This rear housing of a small air gripper holds the piston and mounts the unit on a robot; 500 are needed a year. Measured from its rear face, the robot's clamp takes a 60° dovetail 28 mm wide and 6.35 mm high, or two #4-40 screws 33.6 mm apart. A piston for a 19.05 mm bore works with its rear face between 8.2 and 12.5 mm and its seal groove 2.7 mm further on. A #8-32 stop screw seats its 6.27 mm collar, which carries an O-ring, at 4.3 mm and is clamped by a #4-40 set screw. The front housing, 38.1 mm round with flats 28 mm apart, meets it at 19.7 mm with a 22.12 mm spigot, 1.3 mm long, that squeezes a 20 x 1 mm O-ring to 0.8 mm, and has #4-40 threads at two opposite corners, 9.6 mm each way from the axis, and a 3/32 inch dowel at a third. Air at up to 7 bar arrives through a #10-32 fitting with a 5/16 inch hexagon.

The part must be airtight and carry an exact dovetail, so it is turned and bored from 6061-T6 bar, milled, and anodised for a hard bore. The bore is blind, which leaves the front joint and the stop screw to seal.

Air enters a 20 mm undercut at the floor, from 7.4 to 8.8 mm. The seal groove starts at 10.9 mm, so the seal never crosses a hole. The port sits at 9.95 mm because the rear mounting hole beside it is drilled to 6.5 mm; a slanted 1.2 mm passage joins port and undercut. A 10 mm spot face clears the fitting's hexagon.

The screw counterbores are 9.5 mm deep. A #4 head, 2.84 mm high, then starts at 6.66 mm, in front of the dovetail's shoulder and clear of the clamp. The cost is a broken flank at each screw and a wall of about 0.8 mm beside the undercut.

The model, in build123d:

```python
"""Cylinder. The rear housing: dovetail mount, blind bore and opening port."""

import math
from collections import namedtuple
from build123d import *

INCH = 25.4
DRILL_POINT = 118
EDGE = 0.2  # broken edges
LEAD_IN = 0.3
Thread = namedtuple("Thread", "d pitch drill")
UNC_4 = Thread(2.84, INCH / 40, 2.25)
UNC_8 = Thread(4.17, INCH / 32, 3.45)
UNF_10 = Thread(4.83, INCH / 32, 4.05)
TAP_LEAD, TAP_ROOM = 1.5, 1.5
BODY_D = 1.5 * INCH
FLATS = 28
CYLINDER_L = 19.7
DOVETAIL_H = INCH / 4
DOVETAIL_ANGLE = 60
DOVETAIL_LAND = 0.3
DOVETAIL_ROOT = FLATS / 2 - (DOVETAIL_H - DOVETAIL_LAND) / math.tan(math.radians(DOVETAIL_ANGLE))
SHOULDER_BREAK = 0.3
RIM_HOLE_X = 16.8
MOUNT_DEPTH = 4.5  # of all mounting threads
SCREW_OFFSET = 9.6
BODY_SCREWS = [(-SCREW_OFFSET, SCREW_OFFSET), (SCREW_OFFSET, -SCREW_OFFSET)]
COUNTERBORE_D = 5.5
COUNTERBORE_DEPTH = 9.5
CLEARANCE_4 = 3.25  # hole for a #4 screw
DOWEL_AT = (-SCREW_OFFSET, -SCREW_OFFSET)
DOWEL_SLIP_D = 2.5
DOWEL_HOLE_DEPTH, REAM_ROOM = 4.5, 0.6
BORE_D = 3 / 4 * INCH
BORE_FLOOR = 7.4
BORE_LEAD = 0.5  # 30 degree lead-in for the piston's seal
UNDERCUT_D, UNDERCUT_W = 20, 1.4  # at the floor, where the opening air comes in
SEAM_RECESS_D, SEAM_RECESS_DEPTH = 22.2, 2.1  # takes the front joint's O-ring and the front housing's spigot
STOP_SEAT_Y, STOP_BORE_D = 4.3, INCH / 4
LOCK_Y = 2.3
LOCK_ACCESS_D, LOCK_ACCESS_DEPTH = 3, 6
PORT_DEPTH = 4.8
OPEN_PORT_Y = 9.95  # in the cylinder's left side, with a slanted passage to the undercut
PORT_FACE_D, PORT_FACE_X = 10, 18.6  # its spot face clears the hexagon's corners
PASSAGE_D, PASSAGE_L, PASSAGE_ANGLE = 1.2, 5, 20


def half_section(points):
    """The half section of a turned piece, from (radius, station) points."""
    with BuildSketch(mode=Mode.PRIVATE) as section:
        Polygon(*points, align=None)
    return section.sketch


def facing(x, y, z, normal):
    """The plane of a hole's mouth."""
    return Plane(origin=(x, y, z), z_dir=normal)


def point_length(d):
    return d / 2 / math.tan(math.radians(DRILL_POINT / 2))


def tap_depth(thread, depth):
    return round(depth + TAP_LEAD * thread.pitch, 2)


def drill_depth(thread, depth):
    return math.ceil((tap_depth(thread, depth) + TAP_ROOM * thread.pitch) * 10) / 10


def seal_lead(length):
    """By how much a 30 degree lead-in widens a bore's radius."""
    return length * math.tan(math.radians(30))


def stepped_hole(steps, mouth=0.0, pointed=False):
    """Cuts a hole of (diameter, depth) steps at each location, with a chamfered mouth and, if blind, the drill's point."""
    points, top = [(0, 0)] + [(steps[0][0] / 2 + mouth, 0)] * bool(mouth), mouth
    for d, depth in steps:
        points += [(d / 2, top), (d / 2, depth)]
        top = depth
    points.append((0, top + point_length(steps[-1][0]) * pointed))
    section = Face(Wire.make_polygon([(r, 0, -depth) for r, depth in points]))
    add(Solid.revolve(section, 360, Axis.Z), mode=Mode.SUBTRACT)


def tapped_hole(thread, depth, mouth=EDGE, pointed=False):
    """A blind thread. Where there is no room for a drill's point, the hole has a flat floor."""
    stepped_hole([(thread.d, tap_depth(thread, depth)), (thread.drill, drill_depth(thread, depth))], mouth, pointed)


def dowel_hole(d):
    stepped_hole([(d, DOWEL_HOLE_DEPTH), (pilot_drill(d), DOWEL_HOLE_DEPTH + REAM_ROOM)], LEAD_IN, pointed=True)


def pilot_drill(d):
    """The drill that goes before a reamer."""
    return round((d - 0.15) * 20) / 20


def two_flats():
    Box(2 * BODY_D, 4 * BODY_D, FLATS, mode=Mode.INTERSECT)


def opening_passage():
    """Where the passage to the undercut starts, inside its port, and the way in which it runs."""
    way = Vector(1, 0).rotate(Axis.Z, -PASSAGE_ANGLE)
    return Vector(-UNDERCUT_D / 2, BORE_FLOOR + UNDERCUT_W / 2) - way * (PASSAGE_L - 0.4), way


def cylinder_bore():
    """The seam's recess and the bore from the mouth inward, as (radius, station) points."""
    recess, recess_y = SEAM_RECESS_D / 2, CYLINDER_L - SEAM_RECESS_DEPTH
    return [(recess + LEAD_IN, CYLINDER_L), (recess, CYLINDER_L - LEAD_IN), (recess, recess_y),
            (BORE_D / 2 + seal_lead(BORE_LEAD), recess_y), (BORE_D / 2, recess_y - BORE_LEAD), (BORE_D / 2, BORE_FLOOR + UNDERCUT_W)]


def stop_bore():
    """The bore for the stop screw's collar, from the floor rearward."""
    r = STOP_BORE_D / 2
    return [(r + seal_lead(LEAD_IN), BORE_FLOOR), (r, BORE_FLOOR - LEAD_IN), (r, STOP_SEAT_Y)]


r = BODY_D / 2
with BuildPart() as cylinder:
    revolve(half_section([(UNC_8.d / 2, 0), (r - EDGE, 0), (r, EDGE),
                          (r, CYLINDER_L - EDGE), (r - EDGE, CYLINDER_L), *cylinder_bore(),
                          (UNDERCUT_D / 2, BORE_FLOOR + UNDERCUT_W), (UNDERCUT_D / 2, BORE_FLOOR),
                          *stop_bore(), (UNC_8.d / 2, STOP_SEAT_Y)]), Axis.Y)
    two_flats()
    with Locations(facing(0, LOCK_Y, -FLATS / 2, (0, 0, -1))):
        stepped_hole([(LOCK_ACCESS_D, LOCK_ACCESS_DEPTH), (UNC_4.d, FLATS / 2)])
    with BuildSketch(Plane.YZ):  # dovetail
        Polygon((DOVETAIL_LAND, FLATS / 2), (DOVETAIL_H, DOVETAIL_ROOT), (DOVETAIL_H, FLATS / 2 - SHOULDER_BREAK),
                (DOVETAIL_H + SHOULDER_BREAK, FLATS / 2), align=None)
        mirror(about=Plane.XZ)
    extrude(amount=r, both=True, mode=Mode.SUBTRACT)
    with Locations(*[facing(x, 0, z, (0, -1, 0)) for x, z in BODY_SCREWS]):
        stepped_hole([(COUNTERBORE_D, COUNTERBORE_DEPTH), (CLEARANCE_4, CYLINDER_L)])
    with Locations(*[facing(side * RIM_HOLE_X, 0, 0, (0, -1, 0)) for side in (-1, 1)]):
        tapped_hole(UNC_4, MOUNT_DEPTH, mouth=0)
    with Locations(facing(DOWEL_AT[0], CYLINDER_L, DOWEL_AT[1], (0, 1, 0))):
        dowel_hole(DOWEL_SLIP_D)
    with Locations(facing(-r, OPEN_PORT_Y, 0, (-1, 0, 0))):  # opening port
        stepped_hole([(PORT_FACE_D, r - PORT_FACE_X)])
    with Locations(facing(-PORT_FACE_X, OPEN_PORT_Y, 0, (-1, 0, 0))):
        tapped_hole(UNF_10, PORT_DEPTH)
    start, way = opening_passage()
    with Locations(facing(*start, -way)):
        stepped_hole([(PASSAGE_D, PASSAGE_L)], pointed=True)

result = cylinder.part
```
